A pallet truck's forks rise on cranks, two plates per fork, that also push the rods to the rollers. This is one plate. With the forks down, from the frame pivot:
- Heel pin: 103.9 mm back, 60 mm down. Rod pin: 23.5 mm nearer the pivot than the heel pin, and 25.2 mm below it.
- The plate swings up by 60°.
- Loads: 4 kN at the frame pivot, 14 kN at the heel pin, 13 kN at the rod pin.
- Bushes: 25 mm outside and 25 long for the 22 mm frame and heel pins, rated 60 MPa; 20 outside and 20 long for the 16 mm rod pin, rated 140 MPa.
- A 38.1 mm tube joins all the plates, halfway between frame and heel pins.
- Between the rod's eye and the next fixed plate there are 29.8 mm.
- The bulkhead is 28.5 mm in front of the frame pivot, the heel plate 33.5 mm behind the heel pin.
- 800 a year.

The bushes set the thickness. A 25.4 mm plate holds the whole 25 mm bush, where 14 kN gives 14,000 / (22 × 25) = 25 MPa, against 60 allowed. A 12.7 mm plate would bring it to about 50. The rod's bush sees 13,000 / (16 × 20) = 41 MPa of its 140.

The outline wraps each hole: 22 mm radius at the two large pins, 15.5 at the rod pin and 30 round the tube. The end at the frame pivot keeps 6.5 mm from the bulkhead. With the forks up, the rod pin's lobe comes within 8 mm of the heel plate.

It is laser cut from S355 with pilot holes. The tube's hole is 38.4 mm, so all four plates slide onto one tube and are set in line before welding. Each pair's bush seats are then drilled and reamed together, since welding would spoil seats cut beforehand.

The part in CadQuery (millimetres):

```python
"""Bell crank, drawn at mid-lift: the frame pivot is the origin, halfway through the plate, and the heel pin lies level with it along +Y. With the forks down the plate is turned 30 degrees, heel pin downward."""

import math
import cadquery as cq


def sin(angle): return math.sin(math.radians(angle))


def cos(angle): return math.cos(math.radians(angle))


def polar(radius, angle): return radius * cos(angle), radius * sin(angle)


SLAB = 25.4
LEAD_IN = 0.5  # chamfer at both mouths of a reamed or bored hole
LEVER_L = 120
LEVER_SWING = 30
CRANK_L = 34.5
CRANK_LEAN = 43
TUBE_ALONG = 60
TUBE_D = 38.1
MAIN_PIN_D = 22
PIN_D = 20
ROD_PIN_D = 16
BUSH_OD = {MAIN_PIN_D: 25, PIN_D: 24, ROD_PIN_D: 20}


def lobed(plane, circles):
    """The outline stretched round circles (u, v, radius), taken anticlockwise."""
    def normal(a, b):
        return math.degrees(math.atan2(b[1] - a[1], b[0] - a[0]) - math.acos((a[2] - b[2]) / math.dist(a[:2], b[:2])))
    arcs = []
    for k, (u, v, radius) in enumerate(circles):
        start = normal(circles[k - 1], circles[k])
        sweep_angle = (normal(circles[k], circles[(k + 1) % len(circles)]) - start) % 360
        offsets = [polar(radius, start + sweep_angle * f) for f in (0, 0.5, 1)]
        arcs.append([(u + du, v + dv) for du, dv in offsets])
    outline = cq.Workplane(plane).moveTo(*arcs[-1][2])
    for start, middle, end in arcs:
        outline = outline.lineTo(*start).threePointArc(middle, end)
    return outline.close()


lean = CRANK_LEAN - LEVER_SWING
rod = (LEVER_L - CRANK_L * sin(lean), -CRANK_L * cos(lean))

crank = (
    lobed("YZ", [(0, 0, 22), (*rod, 15.5), (LEVER_L, 0, 22), (TUBE_ALONG, 0, 30)])  # it keeps 6.5 from the bulkhead and 8 from the heel plate
    .extrude(SLAB / 2, both=True)
    .faces(">X").workplane(origin=(0, 0, 0))
    .pushPoints([(0, 0), (LEVER_L, 0)]).hole(BUSH_OD[MAIN_PIN_D])
    .pushPoints([rod]).hole(BUSH_OD[ROD_PIN_D])
    .pushPoints([(TUBE_ALONG, 0)]).hole(TUBE_D + 0.3)
)

# lead-ins on the bush bores only
crank = (
    crank.edges("%CIRCLE")
    .filter(lambda e: e.radius() < BUSH_OD[MAIN_PIN_D] / 2 + 0.1)
    .chamfer(LEAD_IN)
)

result = crank
```
